Requirements for the seat between a thruster and its mount on an underwater vehicle. The thruster's axis is the datum.

- Thruster housing: a 56 mm cylinder of anodised aluminium, whose coating must not be scratched.
- Mount: a flat face 47 mm below the axis, with two M6 screw positions at ±12 mm along it. Some mounts are stainless steel, so the housing may not touch them.
- Two hose clips, 12 mm wide, hold the housing down. They run at ±34 mm along the axis and must pass under the seat.
- M6 washers are 12 mm across; washer and screw head together stand 7.6 mm high.
- Thrust: 170 N along the axis, either way.
- Sea water to 500 m depth.

Eight go into each vehicle, 80 a year.

Acetal settles two demands at once: it keeps the housing off a steel mount, and it is soft enough to spare the coating. I mill it from plate, foot first, then turn it over for the bed.

The bed is a 28 mm radius, 90 mm long and 27 mm wide, between flat edges that bring the seat to 30 mm. Its ends are wings, 6 mm thick under the housing, that reach past the foot so that the clips can loop beneath them. The foot is 44 mm long and leaves the clips free.

The screws go in from the bed before the housing is laid down. Their seats are 36 mm below the axis, so the heads end at 28.4 mm and clear the housing by 0.4 mm. That leaves 11 mm of acetal under the washers. Thrust tips the seat with 170 × 0.047 = 8 N m, about 330 N across the screws' 24 mm spacing.

The part in CadQuery (millimetres):

```python
"""Thruster saddle. The thruster lies along X."""

import cadquery as cq

CLEAR = {3: 3.4, 4: 4.5, 5: 5.5, 6: 6.6, 8: 9}
WASHER_SEAT_D = 13
BODY_R = 28
SADDLE_L = 90
SADDLE_W = 30
SADDLE_H = 47
SADDLE_FOOT = 44
SADDLE_BOLTS = 12
SADDLE_SEAT = 36
WING_T = 6
SADDLE_LIP = 24.5

top = cq.Workplane("XY", origin=(0, 0, -SADDLE_LIP))
wings = top.rect(SADDLE_L, SADDLE_W).extrude(-(BODY_R + WING_T - SADDLE_LIP))
foot = top.rect(SADDLE_FOOT, SADDLE_W).extrude(-(SADDLE_H - SADDLE_LIP))
body = cq.Workplane("YZ").circle(BODY_R).extrude(SADDLE_L / 2, both=True)

saddle = (
    wings.union(foot)
    .cut(body)
    .copyWorkplane(cq.Workplane("XY"))
    .pushPoints([(-SADDLE_BOLTS, 0), (SADDLE_BOLTS, 0)])
    .cboreHole(CLEAR[6], WASHER_SEAT_D, SADDLE_SEAT)
)

result = saddle
```
